- Outer skin of a link in a folding guide linkage, for a hopping robot of about one gram. Each link has one on either face.
- Datum: one hinge line at x = 0; the other lies parallel at x = 21 mm. The link is 9 mm wide.
- Between the two skins lie a 0.023 mm film, which covers the whole link, and one middle layer that will follow this part's outline.
- The film needs 0.3 mm free between the nearest stiff edges at each hinge. The neighbours are toothed: at x = 0 on the second and fourth fifths of the width, at x = 21 on the first, third and fifth. Their teeth end 0.15 mm short of the hinge line, and the floors of their notches 0.3 mm.
- Each link takes up to 0.95 N mm, in twist while it lies low and more in its own plane as it stands up. It is thrown open in about 40 ms.
- 80 a year.

A flat link gives far more in twist than in its own plane, and mass is the limit, so the material belongs at the edges. The skin is a frame with side rims 1.2 mm wide round a window of 18.6 by 6.6 mm, which takes away two thirds of the sheet. On the outer face, the skin closes the middle layer's rim from one side while the film closes it from the other, so that rim can be hollow and still resist twist as a box.

The frame's ends stand 0.3 mm back from the hinge lines. Teeth reach to 0.15 mm, three at one end and two at the other, opposite the neighbours' notches. This leaves the film its 0.3 mm.

It is phenolic laminate, 0.122 mm thick, cut by laser. All frames of a layer are cut in one sheet and stacked on pins, which holds the 21 mm between hinges the same in every link. A link that differed would make the linkage bind.

The part in FreeCAD (millimetres):

```python
"""Wide link frame."""

import FreeCAD as App
import Part
from FreeCAD import Vector

CARBON = 0.122
LINK = 21  # hinge to hinge
WIDE = 9
WIDE_RIM = 1.2
END_RIM = 1.2
TEETH = 5  # teeth and notches along a hinge
TOOTH_GAP, NOTCH_GAP = 0.15, 0.3  # from the hinge line to a tooth's tip and to a notch's floor; the film bends between the tips of the teeth


def castellate(width, edge, way, odd):
    """The teeth of one side of a hinge at x = edge, on a plate that lies toward way: the odd or the even ones."""
    pitch = width / TEETH
    x = min(edge + way * TOOTH_GAP, edge + way * NOTCH_GAP)
    return [
        Part.makeBox(NOTCH_GAP - TOOTH_GAP, pitch, CARBON, Vector(x, k * pitch - width / 2, 0))
        for k in range(0 if odd else 1, TEETH, 2)
    ]


width = WIDE
rim = WIDE_RIM

frame = Part.makeBox(LINK - 2 * NOTCH_GAP, width, CARBON, Vector(NOTCH_GAP, -width / 2, 0))
frame = frame.cut(Part.makeBox(LINK - 2 * END_RIM, width - 2 * rim, CARBON, Vector(END_RIM, rim - width / 2, 0)))
teeth = castellate(width, 0, 1, odd=True) + castellate(width, LINK, -1, odd=False)
frame = frame.multiFuse(teeth).removeSplitter()

result = frame
Part.show(result)
```
